A robot wheel carries eight free rollers that together must roll like a smooth wheel of 180 mm diameter. This part is the running surface of one roller.

At mid-length the roller's axis passes 72 mm from the wheel's axis, at 45° to it. The surface goes on an aluminium core 80 mm long, 28 mm in diameter in the middle and 21.2 mm at the ends, with one arc between. The core's end bores hold 19 mm bearings and must stay clean. Fixed side plates begin 1 mm beyond each end.

One roller at a time takes the wheel's full load, up to 860 N with the robot's arm stretched out, and the contact runs from end to end. It must not creep on the core or mark vinyl floors. Volume is 640 a year.

In the middle the radius is 90 − 72 = 18 mm. Working the 180 mm circle out along the inclined axis gives 13.1 mm at the ends. A single arc through these points stays within 0.1 mm of the true curve, so the wheel rolls evenly and the mould is simple to cut.

Over the given core this leaves 4 mm of tread in the middle and 2.5 mm at the ends: thick enough to quieten the change from roller to roller, thin enough not to squirm. The ends are flush with the core, which keeps the 1 mm gap.

TPU is tough and can be injected straight round the core; whether it holds there without a bonding primer is to be tested. At 640 a year one mould pays. It parts along the axis, two pins in the bearing seats hold the core and keep them clean, and the gate is on an end face, off the running surface.

The part in build123d (millimetres):

```python
"""Roller tread."""

from build123d import *

ROLLER_R = 18
ROLLER_END_R = 13.1
ROLLER_L = 80
TREAD = 4
CORE_END_R = 10.6
CUT = Mode.SUBTRACT


def barrel(middle, end, bore):
    """The section of a barrel-shaped roller; bore lists its inside corners from top to bottom."""
    z = ROLLER_L / 2
    inside = [Vector(r, 0, h) for r, h in [(end, z), *bore, (end, -z)]]
    return Face(Wire([Edge.make_three_point_arc((end, 0, -z), (middle, 0, 0), (end, 0, z)), *[Edge.make_line(a, b) for a, b in zip(inside, inside[1:])]]))


def roller_body(middle, end):
    return Solid.revolve(barrel(middle, end, [(0, ROLLER_L / 2), (0, -ROLLER_L / 2)]), 360, Axis.Z)


with BuildPart() as tread:
    add(roller_body(ROLLER_R, ROLLER_END_R))
    add(roller_body(ROLLER_R - TREAD, CORE_END_R), mode=CUT)

result = tread.part
```
